Each track wheel of a mower turns on two 6204 ball bearings (20 × 47 × 14) with a fixed M20 bolt through them. The bolt's nut clamps the inner rings, and something must carry that clamp from one ring to the other.

- Inner faces of the bearings: 48 mm apart, set by shoulders in the hub.
- Inner rings: 20 mm bore, 28.6 mm outside. The seals and outer rings turn and must not be touched.
- Hub bore round the part: 40 mm.
- The part stands still; the hub turns round it.
- Damp may creep in along the bolt.
- 2,400 a year.

A plain sleeve, 48 mm long, does this. Its length is the one size that matters: too short, and the nut would squeeze the inner rings towards each other and load the balls sideways.

The outside is 27 mm, so the sleeve stays within the 28.6 mm inner ring and clear of the seal. The bore is 20.5 mm and slides over the bolt. A 0.5 mm chamfer at each outer edge leaves a face from 20.5 to 26 mm, but the inner ring has a 1 mm corner at its own bore, so the two meet only from 22 to 26 mm. That is 151 mm², and each 10 kN of clamp puts 66 MPa on it.

The nut must not be tightened to the bolt's full strength. With clamp = torque / (0.2 × 20 mm), a class 8.8 M20 bolt at its usual 400 N m pulls 100 kN, or 660 MPa on the sleeve's ends. Drawn bar of this steel yields at about 375 MPa, so the sleeve would be crushed short. At 150 N m the clamp is 38 kN and the pressure 250 MPa, so 150 N m is the limit for this nut.

I turn it from bar in free-cutting steel, because nothing is welded to it and short chips suit a lathe that makes 2,400 of them. Zinc plating guards against the damp.

The model, in build123d:

```python
"""Bearing spacer."""

from build123d import *

UP = (Align.CENTER, Align.CENTER, Align.MIN)
PLATE = 4  # chassis plate and its inside bend radius
BEAM_W = 110
BEAM_GAP = BEAM_W - 2 * PLATE
STACK_W = BEAM_GAP - 0.6  # a wheel with its spacers, or a yoke, slips into the beam; the axle nut draws the legs onto it
BEARING_W = 14
BEARING_IN = 24
BEARING_OUT = BEARING_IN + BEARING_W
EDGE = 0.5  # lead-in on turned ends
PIVOT_D = 20
PIVOT_L = 42
BUSH_D = 23
PIVOT_BOSS_D = 30
PIVOT_BOSS_L = 38
FORK_PLAY = 0.4  # a fork's bare faces slip over its sleeve, and the bolt draws them onto it
PIN_D = 12
LUG_GAP = 17
BUMPER_T = 20
BUMPER_WALL = 2
BUMPER_SLEEVE_HOLE = 16  # in the tube's back, for the sleeves that take the bolts' pull
SLEEVES = {  # outside, bore, length
    "bearing_spacer": (27, 20.5, 2 * BEARING_IN),
    "axle_spacer": (27, 20.5, STACK_W / 2 - BEARING_OUT),
    "yoke_spacer": (27, 20.5, STACK_W / 2 - PLATE - BEARING_OUT),
    "pivot_boss": (PIVOT_BOSS_D - 0.2, BUSH_D, PIVOT_BOSS_L),
    "pivot_sleeve": (PIVOT_D - 0.04, 12.2, PIVOT_L),
    "rod_sleeve": (PIN_D - 0.1, 8.2, PIVOT_L),
    "tail_sleeve": (PIN_D - 0.1, 8.2, LUG_GAP - FORK_PLAY),
    "blade_washer": (43, 10.5, 8),  # bridges the blade's centre hole under the bolt's head
    "bumper_sleeve": (BUMPER_SLEEVE_HOLE - 0.3, 11, BUMPER_T - BUMPER_WALL),
}


def sleeve(outside, bore, length):
    with BuildPart() as piece:
        Cylinder(outside / 2, length, align=UP)
        chamfer(piece.edges().filter_by(GeomType.CIRCLE), EDGE)
        Hole(bore / 2)
    return piece.part


result = sleeve(*SLEEVES['bearing_spacer'])
```
